Tightening this part seals a 7.5 mm cable where it leaves a motor's cover. It screws on to a brass neck, M10 x 0.5, whose thread runs from 3.2 to 6.6 mm above its seat, which is sunk 0.3 mm into the cover; below it is a 12 mm hexagon that ends at 2 mm. A rubber bush, 9.5 mm outside and 4.4 mm long, stands on the neck's end round the cable and must be shortened to 3.4 mm, with some travel left for a thin cable. At the outer end a rubber collar, 9.5 mm outside and 1.2 mm long, keeps a bent cable off the metal. One spanner should fit both pieces. Splashes and oil are normal, and each of 2,000 motors a year has two cables.

One spanner means 12 mm hexagon bar, and M10 leaves just 1 mm of wall at the flats. That holds at any pitch; the fine thread spares the neck, which is bored 7.8 mm for the cable and keeps 0.8 mm of wall under it, where a coarse M10 would leave 0.2 mm. Free-cutting brass is turned, bored and tapped from the bar, then nickel plated.

The working feature is an inner lip, 1.1 mm thick with an 8.2 mm hole. It presses on the bush from above and leaves 0.35 mm round the cable, too little for the rubber to squeeze out easily. Its underside is 7.4 mm above the nut's foot. With the bush at 3.4 mm, the foot therefore stands 0.6 mm off the neck's hexagon, and that is the spare travel.

Above the lip, a recess 0.7 mm deep takes the collar, which stands 0.5 mm out of the mouth so that the cable bends over rubber. The outer end is coned.

CAD program (CadQuery, mm):

```python
"""Gland nut. Its lip presses the bush down on the body's neck. Its origin is on its foot, 2.6 mm above the neck's seat when tight."""

import math

import cadquery as cq

LEAD_IN = 0.5
GLAND_AF = 12
GLAND_D = 13.1
GLAND_NUT_H = 9.2
GLAND_CONE_H = 2.5
GLAND_TOP_D = 10.8
NECK_M = 10
NUT_THREAD = 5.4
NUT_LIP_D, NUT_LIP_T, NUT_MOUTH = 8.2, 1.1, 0.7  # the lip parts the bush under it from the collar in the nut's mouth
BUSH_D = 9.5


def gland_bar(foot, top):
    return (
        cq.Workplane("XY")
        .workplane(offset=foot)
        .polygon(6, GLAND_AF / math.cos(math.pi / 6))
        .extrude(top - foot)
    )


mouth = GLAND_NUT_H - NUT_MOUTH
nut = (
    cq.Workplane("XZ")
    .polyline([
        (NECK_M / 2, 0),
        (GLAND_D / 2 - LEAD_IN, 0),
        (GLAND_D / 2, LEAD_IN),
        (GLAND_D / 2, GLAND_NUT_H - GLAND_CONE_H),
        (GLAND_TOP_D / 2, GLAND_NUT_H),
        (BUSH_D / 2, GLAND_NUT_H),
        (BUSH_D / 2, mouth),
        (NUT_LIP_D / 2, mouth),
        (NUT_LIP_D / 2, mouth - NUT_LIP_T),
        (BUSH_D / 2, mouth - NUT_LIP_T),
        (BUSH_D / 2, NUT_THREAD),
        (NECK_M / 2, NUT_THREAD),
    ])
    .close()
    .revolve(360, (0, 0), (0, 1))
    .intersect(gland_bar(0, GLAND_NUT_H))
)

result = nut
```
